Gear grease must not reach a motor bearing that runs at 27,900 rpm. Please design the barrier in front of it.

The bearing is a 608, pressed into an aluminium plate. Its seat, bored to 21.98 mm with a small lead-in, continues for 5 mm ahead of the bearing's front face. Only the outer ring may be touched; its face begins at 17.8 mm across. The shaft passes through the middle: 8.0 mm thick up to 1.2 mm ahead of the bearing, and thinner beyond. A gear sweeps past 3.4 mm ahead of the seat's mouth.

The plate gets hot, up to 100 C. The piece goes in from the gear side after the shaft, and nothing else holds it. 100,000 a year.

The free 5 mm of the bearing's seat can hold the barrier by itself, so I make a small cup that presses in and ends flush with the mouth. It is 22.06 mm across, 0.08 mm over the seat, and its rear edge tapers to enter.

PA6-GF30 is soft enough to press into aluminium without scoring it, and it stands 100 C. The cup is moulded with a 1.4 mm wall and hollowed 3.4 mm deep from the gear side, which keeps the section even.

At the back only a band from 19.1 to 21.6 mm across touches the bearing, well inside its outer ring's face. The rest stands 0.3 mm off the turning parts. The hole is 8.6 mm, which leaves 0.3 mm round the shaft.

One side has a flat 10.3 mm from the axis. The mould's gate sits there, and its stub has 0.7 mm before it would meet the seat.

The model, in CadQuery:

```python
"""Grease shield. A cup, pressed in ahead of the pinion's bearing: it keeps the grease off it, and bears on its outer ring only. A flat keeps its gate clear of the seat.

Built along the shaft's axis, with z running from the gear toward the bearing: the seat's mouth is at z = 38.5 (PLATE_X) and the bearing's front face at z = 43.5 (PINION_BEARING_X)."""

import math
import cadquery as cq

SHIELD_FIT = 0.08
PINION_SEAT_FIT = 0.017
DRAFT, SKIN_DRAFT = 0.6, 1.5
B608 = (8, 22, 7)
PINION_BEARING_X = 43.5
SHIELD_WALL, SHIELD_DEPTH, SHIELD_FLAT = 1.4, 3.4, 10.3  # the grease shield's flat, from its axis, leaves 0.7 for the gate's vestige
PLATE_X = 38.5


def tan(degrees):
    return math.tan(math.radians(degrees))


def turned(*steps):
    """A solid of revolution about z, from the corners (radius, z) of its section."""
    return cq.Workplane("XZ").polyline(steps).close().revolve(360, (0, 0), (0, 1))


bore, r, back = B608[0] / 2 + 0.3, (B608[1] - PINION_SEAT_FIT + SHIELD_FIT) / 2, PINION_BEARING_X
shield = turned((bore, PLATE_X), (r, PLATE_X), (r, back - 2), (r - 0.25, back), (r - 1.5, back), (r - 1.8, back - 0.3), (bore, back - 0.3))

# the drafted flat
beyond_flat = (
    cq.Workplane(cq.Plane(origin=(SHIELD_FLAT, 0, PLATE_X), xDir=(0, 1, 0), normal=(1, 0, tan(DRAFT))))
    .rect(4 * r, 4 * r)
    .extrude(r)
)

# the cup's inside, a wall's thickness in from the rim and the flat
inner_r, inner_flat = r - SHIELD_WALL, SHIELD_FLAT - SHIELD_WALL
half_chord = math.sqrt(inner_r**2 - inner_flat**2)
inside = (
    cq.Workplane("XY", origin=(0, 0, PLATE_X))
    .moveTo(inner_flat, half_chord)
    .threePointArc((-inner_r, 0), (inner_flat, -half_chord))
    .close()
    .extrude(SHIELD_DEPTH, taper=SKIN_DRAFT)
)

result = shield.cut(beyond_flat).cut(inside)
```
